Background: a small rope winch sits on a sliding table, so that a load cell can feel the rope's pull. The bed joins the winch's parts to that table. The datum is the point below the drum's middle, with Y along the drum's axis.

It has to:
- sit on the table's slide, 104 mm wide in X, from Y = 35 to 105, with M5 threads at X = ±40, Y = 43 and 97;
- carry a bearing riser, 127 x 38.1 mm, centred on Y = 70, with M6 threads in its foot at X = ±25;
- carry an upright motor plate, 104 mm wide, from Y = -81 to -71.5, with M4 threads in its foot at X = 0 and ±38;
- hold a sheet guard on one long edge by two M3 screws at Y = ±24. The two winches of a station face opposite ways, so the guard's edge changes;
- bear 8 N m of bending at the table's edge, from the overhung motor and drum.

Four a year, for use in spray.

Everything the bed joins is flat, so it is a flat plate: 104 x 188 mm of 7.94 mm aluminium, laser-cut, drilled and tumbled. It resists spray without paint.

At the table's edge the section modulus is 104 x 7.94² / 6 = 1,090 mm³, so 8 N m gives about 7 MPa. The thickness also serves the guard: an M3 thread in the edge keeps about 2.5 mm of metal above and below it.

Riser and motor plate are screwed on from below, with countersunk heads; those under the riser must not stand proud, because the bed lies flat on the slide there. The four table screws go in from above, beside the riser, so the finished winch lifts off its table as one unit once its load cell is unscrewed too.

Both long edges are tapped for the guard. One pattern of bed then serves both winches, whichever way they face.

The part in CadQuery (millimetres):

```python
"""Winch bed."""

import math
import cadquery as cq

PITCH = {2: 0.4, 2.5: 0.45, 3: 0.5, 4: 0.7, 5: 0.8, 6: 1.0, 8: 1.25, 10: 1.5, 12: 1.0}  # M12 is the fine one
CLEAR = {2.5: 2.9, 3: 3.4, 4: 4.5, 5: 5.5, 6: 6.6, 8: 9, 10: 11}
TAP_DRILL = {2: 1.6, 3: 2.5, 4: 3.3, 5: 4.2, 6: 5, 8: 6.8, 10: 8.5, 12: 11}
WINCH_W = 104
TABLE_Y = 70
TABLE_W = 70
BED_SCREWS = [(x, y) for x in (-40, 40) for y in (-27, 27)]
BED_T = 7.94
RISER_SCREW_X = (-25, 25)
PLATE_Y = -81
PLATE_T = 9.5
PLATE_SCREW_X = (-38, 0, 38)
GUARD_SCREW_Y = (-24, 24)


def tapped(at, m, thread):
    """A cutter for a blind tapped hole along +x, with its thread and drill point."""
    r = TAP_DRILL[m] / 2
    deep = thread + math.ceil(3 * PITCH[m])
    points = [(0, 0), (0, m / 2), (thread, m / 2), (thread, r), (deep, r), (deep + 0.6 * r, 0)]
    return cq.Workplane("XY", origin=at).polyline(points).close().revolve(360, (0, 0, 0), (1, 0, 0))


def sunk(m):
    """For an ISO 10642 head."""
    return dict(diameter=CLEAR[m], cskDiameter=round(2.24 * m + 0.05, 1), cskAngle=90)


BED_FROM, BED_TO = PLATE_Y - 2, TABLE_Y + TABLE_W / 2

result = (
    cq.Workplane("XY", origin=(0, BED_FROM, 0))
    .box(WINCH_W, BED_TO - BED_FROM, BED_T, centered=(True, False, False))
    .faces(">Z").workplane(origin=(0, TABLE_Y, BED_T))
    .pushPoints(BED_SCREWS)
    .hole(CLEAR[5])
    .faces("<Z").workplane(origin=(0, TABLE_Y, 0))
    .pushPoints([(x, 0) for x in RISER_SCREW_X])
    .cskHole(**sunk(6))
    .faces("<Z").workplane(origin=(0, PLATE_Y + PLATE_T / 2, 0))
    .pushPoints([(x, 0) for x in PLATE_SCREW_X])
    .cskHole(**sunk(4))
)

for y in GUARD_SCREW_Y:
    guard_hole = tapped((-WINCH_W / 2, y, BED_T / 2), 3, 8)
    result = result.cut(guard_hole).cut(guard_hole.mirror("YZ"))
```
